- The plate at the foot of a square tube that hangs into a dredging head. An auger gearbox is drawn up against it.
- Datum: the drive shaft's axis at the gearbox's top face, Z up. That face reaches from X -46 to 76.
- Gearbox: a round pilot, 62 across and 4 high, centred on the datum; M8 threads at X ±36, Y ±36, reached by long screws from above.
- Tube above: 100 mm square outside, 5 mm wall, same centre.
- A 30 mm shaft passes through the middle. A coupling 65 across turns above it, from Z 12 upward.
- Gearbox reaction: 285 N·m at most about Y, and 142 about Z.
- A motor at the tube's top drives the shaft. The coupling takes only 0.25 mm and 1 degree of misalignment.
- Silt and water. 60 per year.

Alignment decides how this plate is made. It is laser cut from S235 with stock on its face and a small bore, and welded to the tube. Only then are the face and the 62 mm pilot machined, in one setting with the motor's seat at the other end. Weld distortion is cut away, and the coupling stays within its 0.25 mm.

The finished thickness is 10 mm. The coupling starts 12 mm above the gearbox, so 2 mm remain free.

The plate is 100 mm square, like the tube, with 10 mm corners. Four 9 mm holes pass the long screws inside the tube's wall, with 15 mm of metal between each and the pilot. The 285 N·m pulls on two screws at a time over 72 mm: 285 / (2 × 0.072) = 2.0 kN each.

CAD program (build123d, mm):

```python
"""Gearbox seat. Its face and pilot are cut in one setting with the motor's seat, after both are welded to the tube."""

from build123d import *

CLEAR = {3: 3.4, 4: 4.5, 5: 5.5, 6: 6.6, 8: 9, 10: 11, 12: 13.5, 16: 17}
PEDESTAL = 100
PEDESTAL_WALL = 5
TIE = 36
GEARBOX_PILOT = 62
GEARBOX_SEAT_T = 10
TIES = [(x, y) for x in (-TIE, TIE) for y in (-TIE, TIE)]

with BuildPart() as seat:
    with BuildSketch():
        RectangleRounded(PEDESTAL, PEDESTAL, 2 * PEDESTAL_WALL)
        Circle(GEARBOX_PILOT / 2, mode=Mode.SUBTRACT)
        with Locations(TIES):
            Circle(CLEAR[8] / 2, mode=Mode.SUBTRACT)
    extrude(amount=GEARBOX_SEAT_T)

result = seat.part
```
